Design the round wall that encloses the lead winding and gearing in a robot's pedestal. Datum: the top of the floor plate, on the turning axis.

- It is welded to the floor plate and braced outside by four ribs on the diagonals, 96 high.
- Anchor spanners need the space beyond radius 267.
- A turntable turns above, its underside at 131. Its skirt hangs outside the wall down to 120, with an inner radius of 272. A striker under it sweeps out to radius 250.5.
- A stop block is welded inside at 0°, centred 111 up. The striker's hit is 55 J, taken by a buffer in 15 mm.
- A connector boss with a Ø45 shank enters at -y, 68 up.
- At +y a fitter must see and reach the leads, which lie 3 to 41 up. That opening gets a screwed cover.

Oily metal dust must stay out. 120 a year.

The wall has to fit between the striker at 250.5 and the spanners at 267. An outside diameter of 520 mm with a 6 mm wall leaves 3.5 mm inside and 7 mm outside. At 127 mm high it ends 4 mm under the turntable. The skirt overlaps it by 7 mm, 12 mm outside it, which keeps falling dust out but is no seal against dust blown up from below. So as drawn the dust need is missed: a strip of soft felt, 7 mm high and 14 mm thick, must be glued inside the skirt's lower edge, where the wall squeezes it by 2 mm.

It is a strip of S235, laser-cut flat with its openings, then rolled and welded. The connector hole is Ø46, 1 mm over the boss. The hand opening spans 26°, about 118 mm, and runs from 14 to 66 mm up, so a hand reaches the band of leads. Left as the laser cuts them, the opening's edges would be sharp and could cut that hand, so they are broken by 0.5 mm all round, inside and out, while the strip is still flat. Two M5 threads beside it, at 15.5° either way and 40 mm up, hold the cover.

If the buffer's force rises evenly, the hit peaks at 2 × 55 / 0.015 = 7.3 kN. It runs along the wall, but the block also pries on it, and that local bending is still to be tested.

The part in OpenSCAD (millimetres):

```openscad
/* Drum. */

$fn = 360;
eps = 0.1;

EDGE_BREAK = 0.5;  // on the hand opening, inside and out
FLOOR_T = 20;
DRUM_D = 520;
DRUM_T = 6;
DRUM_H = 127;
INLET_Z = 88;
INLET_HOLE = 46;
DRUM_HOLE = [26, 52];  // angle, height
DRUM_COVER_SCREWS = [90 - 15.5, 90 + 15.5];
DRUM_HOLE_Z = 60;

function polar(r, angle) = [r * cos(angle), r * sin(angle)];

// The hand opening's edge through the wall: radius, and how far it flares out.
FLARE = [
    [DRUM_D / 2 - DRUM_T - 1, EDGE_BREAK + 1],
    [DRUM_D / 2 - DRUM_T + EDGE_BREAK, 0],
    [DRUM_D / 2 - EDGE_BREAK, 0],
    [DRUM_D / 2 + 1, EDGE_BREAK + 1]
];

// A point of the flare on one side (-1 or 1) of the opening, seen from above.
function side_point(f, side) =
    polar(f[0], 90 + side * DRUM_HOLE[0] / 2)
    + polar(f[1], 90 + side * (DRUM_HOLE[0] / 2 + 90));

module hand_opening() {
    z = DRUM_HOLE_Z - FLOOR_T;
    h = DRUM_HOLE[1] / 2;
    intersection() {
        // top and bottom edges
        rotate_extrude()
            polygon(concat(
                [for (i = [0:3]) [FLARE[i][0], z - h - FLARE[i][1]]],
                [for (i = [3:-1:0]) [FLARE[i][0], z + h + FLARE[i][1]]]
            ));
        // upright edges
        linear_extrude(DRUM_H)
            polygon(concat(
                [for (i = [0:3]) side_point(FLARE[i], -1)],
                [[0, DRUM_D / 2 + 40]],
                [for (i = [3:-1:0]) side_point(FLARE[i], 1)]
            ));
    }
}

difference() {
    rotate_extrude()
        translate([DRUM_D / 2 - DRUM_T, 0])
            square([DRUM_T, DRUM_H]);

    // inlet
    translate([0, -DRUM_D / 2 - eps, INLET_Z - FLOOR_T])
        rotate([-90, 0, 0])
            cylinder(d = INLET_HOLE, h = 3 * DRUM_T + eps);

    hand_opening();

    // cover screws
    for (a = DRUM_COVER_SCREWS)
        rotate([0, 0, a])
            translate([DRUM_D / 2 - DRUM_T - 1, 0, DRUM_HOLE_Z - FLOOR_T])
                rotate([0, 90, 0])
                    cylinder(d = 5, h = DRUM_T + 1 + eps);
}
```
